A strap between a child's legs is anchored under the seat of a walking frame, and this part is the anchor. It hangs below a horizontal steel tube of 25 mm diameter, whose axis is the datum. The strap is 25 mm webbing, 1.5 mm thick, looped through the anchor and lying flat across the tube's direction. It can pull forward, along the tube, with 500 N. Nothing may hang more than 40 mm below the datum, because at the lowest seat setting a fixed bar passes underneath. The strap is threaded by hand and changed when worn. 400 anchors are made a year.

A flat plate set square across the tube gives the webbing a level bar to loop round. It is laser-cut from 4.76 mm S355 and welded on. The slot is 31.4 × 6.35 mm, room for 25 mm webbing to be threaded by hand.

The pull acts across the plate's thickness, so the bar under the slot is the place to check. It is 6 mm high, with its edges rounded to 1 mm. Taken as a simple beam 37.7 mm long, it sees 3.15 N m / 21.0 mm³ = 150 MPa. The two legs beside the slot see about 105 MPa.

The laser leaves the bar's edges square, and the loaded strap would chafe on them. Its four long edges are therefore rounded to 1 mm before the plate is welded on. The rounding runs on round the slot and up the plate's sides to the horns; only the edges that meet the tube stay square, for the weld. A square-edged bar would see 139 MPa; the rounded one's 150 MPa is still well below the 355 MPa at which the steel yields.

The plate is 44 mm wide and ends 31 mm below the tube's axis, 9 mm inside the limit. Its top is cut to the tube's radius, with a horn up each side to 6 mm below the axis, which lengthens the weld.

CAD program (OpenSCAD, mm):

```openscad
// Sling lug, the strap's anchor under the tube. The origin lies on the tube's axis; y points up and z runs along the tube.

$fn = 96;

TUBE_D = 25;
COPE_LAND = 6;  // the horns stop this far below the tube's axis
LUG_PLATE = 4.76;  // 3/16 in plate
SLING_LUG_W = 44;
SLING_LUG_DROP = 31;
SLING_LUG_BAR = 6;
EDGE_R = 1;  // the strap would chafe on square edges
WEB_W = 25;
WEB_SLOT = 6.35;

eps = 0.01;
half = SLING_LUG_W / 2;

// Outline corners: x, y, radius
side = [
    [half, -SLING_LUG_DROP, 5],
    [half, -TUBE_D / 2, 6],
    [half - 6, -COPE_LAND, 2]
];
corners = concat(side, [for (i = [2:-1:0]) [-side[i][0], side[i][1], side[i][2]]]);

function xy(c) = [c[0], c[1]];
function unit(v) = v / norm(v);

// Centre of the arc that rounds corner b, between corners a and c
function arc_centre(a, b, c) =
    let (u = unit(xy(a) - xy(b)), v = unit(xy(c) - xy(b)))
    xy(b) + b[2] * (u + v) / abs(cross(u, v));

// Quarter arc of the edge radius, from angle a to angle b
function edge_arc(x, y, a, b) =
    let (n = $fn / 4)
    [for (i = [0:n]) let (t = a + (b - a) * i / n) [x + EDGE_R * cos(t), y + EDGE_R * sin(t)]];

// Disc as thick as the plate, with both rims rounded
module rounded_disc(r) {
    rotate_extrude()
        polygon(concat(
            [[0, 0]],
            edge_arc(r - EDGE_R, EDGE_R, -90, 0),
            edge_arc(r - EDGE_R, LUG_PLATE - EDGE_R, 0, 90),
            [[0, LUG_PLATE]]
        ));
}

// The plate is convex, so the discs at its corners span it
module plate() {
    n = len(corners);
    hull()
        for (i = [0:n - 1])
            translate(arc_centre(corners[(i + n - 1) % n], corners[i], corners[(i + 1) % n]))
                rounded_disc(corners[i][2]);
}

// Half the slot's cross-section, flared at both faces of the plate
module slot_profile() {
    x = WEB_SLOT / 2 + EDGE_R;
    polygon(concat(
        [[0, -eps], [x, -eps]],
        edge_arc(x, EDGE_R, 270, 180),
        edge_arc(x, LUG_PLATE - EDGE_R, 180, 90),
        [[x, LUG_PLATE + eps], [0, LUG_PLATE + eps]]
    ));
}

module web_slot() {
    for (x = [-WEB_W / 2, WEB_W / 2])
        translate([x, 0, 0])
            rotate_extrude()
                slot_profile();
    rotate([90, 0, 90])
        linear_extrude(height = WEB_W, center = true)
            for (s = [0, 1])
                mirror([s, 0])
                    slot_profile();
}

difference() {
    plate();
    translate([0, SLING_LUG_BAR + WEB_SLOT / 2 - SLING_LUG_DROP, 0])
        web_slot();
    // the edges at the weld stay square
    translate([0, 0, -eps])
        cylinder(h = LUG_PLATE + 2 * eps, d = TUBE_D);
}
```
